Hangs a pilot burner in a window of a griddle's heat wall. Datum: the pilot's axis at the wall's front face; z up.

- Pilot burner: stainless barrel, 8 mm in diameter, passing through the window. Its T arms are 74 mm wide and lie 54 mm behind the wall. It weighs 32 g.
- The arms must stay level, since each has a jet aimed at flame ports 13 mm away.
- Window: 80 mm wide, 34 mm high, centred on the axis. The flame is lit and watched through it.
- Wall: 1.2 mm steel sheet, about 200 °C, free for 40 mm above the window but for a burner's screw, whose 10.5 mm head sits 37.5 mm to the right of the axis, seen from the front, and 30 mm above it.
- The pilot goes in and comes out from the front, with this part on it.
- 4,000 a year.

With only 32 g to carry, a flat piece of 1.2 mm stainless 430 does the job, laser cut with no bends. It lies on the wall's front face, so pilot and bracket come out forward together.

A strip 16 mm wide hangs down to the barrel and leaves 32 mm of window open on each side for the match and the eye. Its 8.2 mm hole fits the 8 mm barrel closely for welding, with about 4 mm of metal round it.

At the top the strip widens to 38 mm for two tapping screws. They sit 22 mm apart, 27 mm above the axis and so 10 mm above the window's edge. Two screws keep the bracket from turning; with one, the T could tilt and move a jet away from its ports. The 5.5 mm holes leave a little room to set the arms level.

The model, in FreeCAD:

```python
"""Pilot bracket, drawn flat: y is the brief's z (up), and z points out of the wall to the front.

The origin is the pilot's axis at the wall's front face; HEAD_Z and the screws' 232 are heights above the counter.
"""

import FreeCAD as App
import Part
from FreeCAD import Vector

T = 1.2
CLEAR = 5.5
HEAD_D = 8
HEAD_Z = 205
PILOT_SCREW = (11, 232)


x, z = PILOT_SCREW[0], PILOT_SCREW[1] - HEAD_Z
outline = [
    Part.Arc(Vector(-HEAD_D, 0, 0), Vector(0, -HEAD_D, 0), Vector(HEAD_D, 0, 0)),
    Part.LineSegment(Vector(HEAD_D, 0, 0), Vector(HEAD_D, z - HEAD_D, 0)),
    Part.LineSegment(Vector(HEAD_D, z - HEAD_D, 0), Vector(x, z - HEAD_D, 0)),
    Part.Arc(Vector(x, z - HEAD_D, 0), Vector(x + HEAD_D, z, 0), Vector(x, z + HEAD_D, 0)),
    Part.LineSegment(Vector(x, z + HEAD_D, 0), Vector(-x, z + HEAD_D, 0)),
    Part.Arc(Vector(-x, z + HEAD_D, 0), Vector(-x - HEAD_D, z, 0), Vector(-x, z - HEAD_D, 0)),
    Part.LineSegment(Vector(-x, z - HEAD_D, 0), Vector(-HEAD_D, z - HEAD_D, 0)),
    Part.LineSegment(Vector(-HEAD_D, z - HEAD_D, 0), Vector(-HEAD_D, 0, 0)),
]
bracket = Part.Face(Part.Wire([edge.toShape() for edge in outline])).extrude(Vector(0, 0, T))

bracket = bracket.cut(Part.makeCylinder(HEAD_D / 2 + 0.1, T + 2, Vector(0, 0, -1)))
for sx in (-x, x):
    bracket = bracket.cut(Part.makeCylinder(CLEAR / 2, T + 2, Vector(sx, z, -1)))

result = bracket
Part.show(result)
```
